- Job: close the long joint between two nickel-plated shell halves of an optical module against radio noise up to many GHz.
- It lies in a groove 0.8 mm wide and 0.56 mm deep; the other half closes it with a flat face, metal to metal. From x = 28 mm back, that face stops 0.1 mm short of the groove's inner edge.
- Groove centreline, with x from the module's nose and y from its centreline: (16.4, 4.45), (25.3, 4.45), (27.7, 6.85), (53.6, 6.85) mm, with bends of 1.2 mm radius.
- Only four small screws close the shell, so the closing force must stay low.
- It is put in the groove before closing; that half is then turned face down onto the other. It stays squeezed for life at 0 to 70 °C.
- Two per module, the second turned over for the other side: 200,000 a year.

The joint needs a soft conductor that keeps pressing on both faces. I use silicone filled with silver-copper, as a round bead, because a round section starts with a narrow contact and needs little force.

A diameter of 0.7 mm stands 0.14 mm out of the groove, a squeeze of 20%. Its section is 0.385 mm² in a groove of 0.448 mm², so it fills 86% and has somewhere to go when the halves meet. Squeezed to 0.56 mm, it presses on a strip about 0.25 mm wide along the groove's middle. The other half's face reaches at least 0.3 mm inward of that middle along the rear run, so the strip stays on metal.

The bead follows the groove's centreline with the same 1.2 mm bends, and ends 0.1 mm short of it at each end. It is 0.1 mm narrower than the groove, so nothing grips it when that half is turned over: a few small dots of conductive silicone glue hold it in. It is compression moulded between two plates that part at the bead's middle, so any flash lies at its sides and not on the sealing lines.

The part in FreeCAD (millimetres):

```python
"""Seam gasket."""

import math

import FreeCAD as App
import Part
from FreeCAD import Vector

BEAD_D = 0.7
BEAD_GROOVE = 0.8
BEAD_X = 16.5
BEAD_END = 53.5
BEAD_IN = 4.45
BEAD_OUT = 6.85
BEAD_KNEE = 25.3


def bead_path(side=1, longer=0):
    """The corners of the bead's centreline, in the brief's x and y; side = -1 mirrors them, and longer adds to each end."""
    return [Vector(x, side * y, 0) for x, y in ((BEAD_X - longer, BEAD_IN), (BEAD_KNEE, BEAD_IN), (BEAD_KNEE + BEAD_OUT - BEAD_IN, BEAD_OUT), (BEAD_END + longer, BEAD_OUT))]


start, knee_in, knee_out, end = bead_path()

# Each 45 degree knee is rounded; the arc starts and ends this far from the corner
bend = 1.5 * BEAD_GROOVE
setback = bend * math.tan(math.radians(22.5))
diagonal = setback * math.sqrt(0.5)

in_start = knee_in - Vector(setback, 0, 0)
in_end = knee_in + Vector(diagonal, diagonal, 0)
out_start = knee_out - Vector(diagonal, diagonal, 0)
out_end = knee_out + Vector(setback, 0, 0)

# From the start of the first arc to its middle; the second arc is the same, turned half round
to_middle = Vector(bend * math.sin(math.radians(22.5)), bend * (1 - math.cos(math.radians(22.5))), 0)

path = Part.Wire([
    Part.LineSegment(start, in_start).toShape(),
    Part.Arc(in_start, in_start + to_middle, in_end).toShape(),
    Part.LineSegment(in_end, out_start).toShape(),
    Part.Arc(out_start, out_end - to_middle, out_end).toShape(),
    Part.LineSegment(out_end, end).toShape(),
])

profile = Part.Wire([Part.Circle(start, Vector(1, 0, 0), BEAD_D / 2).toShape()])
result = path.makePipeShell([profile], True, False)

Part.show(result)
```
